Two belt drives in a laboratory robot each need a bracket for a stepper motor, 42.3 mm square and 34 mm long, with a 22 mm pilot and four M3 threads on a 31 mm square. The shaft runs parallel to a flat seat, nominally 32.7 mm from it, and the seat has M4 threads 26.5 mm to either side of the shaft and 16 mm behind the motor's front face. One drive is tensioned by moving the motor sideways along the seat, from 1 mm nearer the other pulley to 1.5 mm further away, and its belt pulls sideways with 56 N, 7 mm in front of that face; the other needs the shaft adjustable from 29.5 to 33.5 mm off the seat and pulls towards it with 28 N, 15.6 mm in front. From the shaft's nominal place there is room for 34 mm towards that other pulley, 37 mm the opposite way and 30 mm beyond the shaft; 800 a year.

One bracket can serve both drives if it has both sets of slots. The foot has slots that allow 3 mm sideways. The upright has slots for the pilot and the four motor screws that allow 4.4 mm towards and away from the seat, so a closed belt can be laid on slack and then drawn tight.

An L of 2.28 mm stainless sheet, laser-cut and bent once with an inside radius of one thickness, is enough. The foot turns back under the motor, which keeps the bracket short. It is 66 mm wide so that its screws stand clear of the motor's sides; above them the upright narrows to 44 mm.

The sideways pull bends the sheet most. Its 56 N x 32.7 mm tips the bracket over the foot's edge, and the far screw, 59.5 mm from that edge, holds it down with 31 N. The foot bends between the upright and that screw: 31 N x 17 mm on the 22 mm³ that the slot leaves of that half gives about 24 MPa. The pull towards the seat bends the upright. At the neck, beside the screw slots, 28 N x 14.5 mm on 32 mm³ gives about 13 MPa. Both are low for 304. The bracket is tumbled to take off the burrs and needs no coating.

The part in FreeCAD (millimetres):

```python
"""Motor mount."""

import FreeCAD as App
import Part
from FreeCAD import Vector

MOTOR_HOLES = 31
MOUNT_T, MOUNT_H, MOUNT_W, MOUNT_NECK, MOUNT_FOOT, MOTOR_SLOT = 2.28, 32.7, 66, 44, 26, (-3.4, 1)
MOUNT_SLOT = 3
CLEAR = {2: 2.4, 3: 3.4, 4: 4.5}
BOTH = (-1, 1)
MOUNT_HOLES = [Vector(side * 26.5, -MOUNT_H, -16) for side in BOTH]

middle = MOUNT_T / 2


def prism(points, way):
    return Part.Face(Part.makePolygon(points + points[:1])).extrude(way)


def rounded(shape, radius, *middles):
    """The shape with a fillet on the edges that have their middles at these points."""
    edges = [e for e in shape.Edges if any(e.CenterOfMass.distanceToPoint(m) < 1e-4 for m in middles)]
    return shape.makeFillet(radius, edges)


def slot(length, width, position, rotation):
    """Cutter through the sheet, with the length between the centres of its ends."""
    u, r = length / 2, width / 2
    wire = Part.Wire([
        Part.LineSegment(Vector(-u, -r, 0), Vector(u, -r, 0)).toShape(),
        Part.Arc(Vector(u, -r, 0), Vector(u + r, 0, 0), Vector(u, r, 0)).toShape(),
        Part.LineSegment(Vector(u, r, 0), Vector(-u, r, 0)).toShape(),
        Part.Arc(Vector(-u, r, 0), Vector(-u - r, 0, 0), Vector(-u, -r, 0)).toShape(),
    ])
    cutter = Part.Face(wire).extrude(Vector(0, 0, MOUNT_T))
    cutter.Placement = App.Placement(position, rotation)
    return cutter


def mount_face(foot):
    """The motor mount's upright, running on to that distance below the shaft."""
    half = [(MOUNT_W / 2, -foot), (MOUNT_W / 2, 15 - MOUNT_H), (MOUNT_NECK / 2, 15 - MOUNT_H), (MOUNT_NECK / 2, MOUNT_NECK / 2)]
    points = [Vector(x, y, 0) for x, y in half] + [Vector(-x, y, 0) for x, y in reversed(half)]
    face = prism(points, Vector(0, 0, MOUNT_T))
    face = rounded(face, 2, *[Vector(side * x, 15 - MOUNT_H, middle) for side in BOTH for x in (MOUNT_W / 2, MOUNT_NECK / 2)])
    face = rounded(face, 3, *[Vector(side * MOUNT_NECK / 2, MOUNT_NECK / 2, middle) for side in BOTH])

    # NEMA 17, slotted to lay on and tension the belt that pulls towards the seat
    slack, taut = MOTOR_SLOT
    centre = Vector(0, (slack + taut) / 2, 0)
    upright = App.Rotation(Vector(0, 0, 1), 90)
    slots = [slot(taut - slack, 22.5, centre, upright)]
    for i in BOTH:
        for j in BOTH:
            hole = centre + Vector(i * MOTOR_HOLES / 2, j * MOTOR_HOLES / 2, 0)
            slots.append(slot(taut - slack, CLEAR[3], hole, upright))
    return face.cut(slots)


def folded():
    """Sheet folded down into the foot, with one inside radius."""
    line = [
        (6 - MOUNT_H, 0),
        (6 - MOUNT_H, MOUNT_T),
        (-MOUNT_H, MOUNT_T),
        (-MOUNT_H, -MOUNT_FOOT),
        (MOUNT_T - MOUNT_H, -MOUNT_FOOT),
        (MOUNT_T - MOUNT_H, 0),
    ]
    sheet = prism([Vector(-MOUNT_W / 2, y, z) for y, z in line], Vector(MOUNT_W, 0, 0))
    sheet = rounded(sheet, MOUNT_T, Vector(0, MOUNT_T - MOUNT_H, 0))
    return rounded(sheet, 2 * MOUNT_T, Vector(0, -MOUNT_H, MOUNT_T))


mount = mount_face(MOUNT_H - 6).fuse(folded()).removeSplitter()

# slotted to tension the belt that pulls sideways
aft = App.Rotation(Vector(1, 0, 0), -90)
mount = mount.cut([slot(MOUNT_SLOT, CLEAR[4], hole, aft) for hole in MOUNT_HOLES])

result = mount
Part.show(result)
```
